Background: a fan cannon carries a water jet pipe above its barrel. The cradle joins the two. Heights are from the barrel's axis, lengths from its mouth.

- Pipe: stainless, 100 mm outside, axis 470 mm up, parallel to the barrel, from 480 to 1,120 mm.
- Barrel: 744 mm across from 790 to 1,050 mm; ahead of that it tapers, to 723 at 590. The two parts are welded together from outside at 790.
- Six M6 threads wait in the barrel, 19 degrees either side of the top, at 825, 920 and 1,015 mm.
- The jet pushes the pipe rearward with up to 2.0 kN.
- The pipe comes off for repair with its cradle; the screws must be reached from outside.
- Constantly wet.
- 40 a year.

One folded sheet can do this: a flat top under the pipe, two upright legs and two feet. I choose 3 mm 304, because it is welded to a stainless pipe and stays wet.

The top lies at 420 mm, where the pipe's underside is, and two long welds hold the pipe along it. The legs stand 176 mm apart inside. The feet are folded to lie flat on the barrel at 19 degrees, so the screw heads seat square and a key reaches them past the legs. The barrel's weld at 790 mm runs under both feet, and a bead even 1 mm high would hold them off: it must be ground flush there, over 60 mm on each side, before the cradle goes on.

The cradle is 445 mm long, from 590 to 1,035 mm. Its front part is not screwed down; it runs on over the taper to support the pipe nearer its tip. The jet's 2.0 kN is about 340 N of shear on each screw, which M6 takes easily. Each leg has four slots of 76 x 14 mm.

The part in CadQuery (millimetres):

```python
"""Jet cradle. x is up from the barrel's axis, y to the left, z to the rear from the barrel's mouth."""

import math
import cadquery as cq

SIDES = (1, -1)  # left, right
CLEAR = {3: 3.4, 4: 4.5, 6: 6.6, 8: 9, 10: 11, 12: 13.5, 16: 17.5, 20: 22}  # ISO 273, medium
CASING_R = 372
JET_UP = 470
JET_D = 100
CRADLE_S, CRADLE_X, CRADLE_T, CRADLE_FOOT, CRADLE_SCREWS = (590, 1035), 88, 3, 19, (825, 920, 1015)


def along(start, length, angle):
    """The point so far from start, at that angle from the first axis."""
    return (start[0] + length * math.cos(math.radians(angle)), start[1] + length * math.sin(math.radians(angle)))


def round_corners(body, corners, r):
    """Fillet the lengthwise edges at these corners of the section, on both sides."""
    edges = [
        body.edges(cq.selectors.NearestToPointSelector((x, s * y, sum(CRADLE_S) / 2))).val()
        for x, y in corners
        for s in SIDES
    ]
    return body.newObject(edges).fillet(r)


top = JET_UP - JET_D / 2
foot = along((0, 0), CASING_R, CRADLE_FOOT)
knee = along(foot, (foot[1] - CRADLE_X) / math.cos(math.radians(CRADLE_FOOT)), CRADLE_FOOT - 90)
end = along(foot, 14, CRADLE_FOOT + 90)
shoulder = (top - CRADLE_T, CRADLE_X)

# the same corners on the sheet's outer face
bend = (90 - CRADLE_FOOT) / 2
outer_end = along(end, CRADLE_T, CRADLE_FOOT)
outer_knee = along(knee, CRADLE_T / math.cos(math.radians(bend)), 90 - bend)
outer_shoulder = (top, CRADLE_X + CRADLE_T)

inner = [end, knee, shoulder]
outer = [outer_end, outer_knee, outer_shoulder]
section = (
    inner
    + [(x, -y) for x, y in inner[::-1]]
    + [(x, -y) for x, y in outer]
    + outer[::-1]
)
part = (
    cq.Workplane("XY", origin=(0, 0, CRADLE_S[0]))
    .polyline(section)
    .close()
    .extrude(CRADLE_S[1] - CRADLE_S[0])
)
part = round_corners(part, [shoulder, outer_knee], 3)
part = round_corners(part, [outer_shoulder, knee], 3 + CRADLE_T)

slots = (
    cq.Workplane("XZ", origin=((top + knee[0]) / 2, 0, sum(CRADLE_S) / 2))
    .rarray(1, 105, 1, 4)
    .slot2D(76, 14, 90)
    .extrude(CRADLE_X + CRADLE_T + 1, both=True)
)
part = part.cut(slots)

screws = (
    cq.Workplane("YZ", origin=(CASING_R - 5, 0, 0))
    .pushPoints([(0, z) for z in CRADLE_SCREWS])
    .circle(CLEAR[6] / 2)
    .extrude(10)
)
for s in SIDES:
    part = part.cut(screws.rotate((0, 0, 0), (0, 0, 1), s * CRADLE_FOOT))

result = part
```
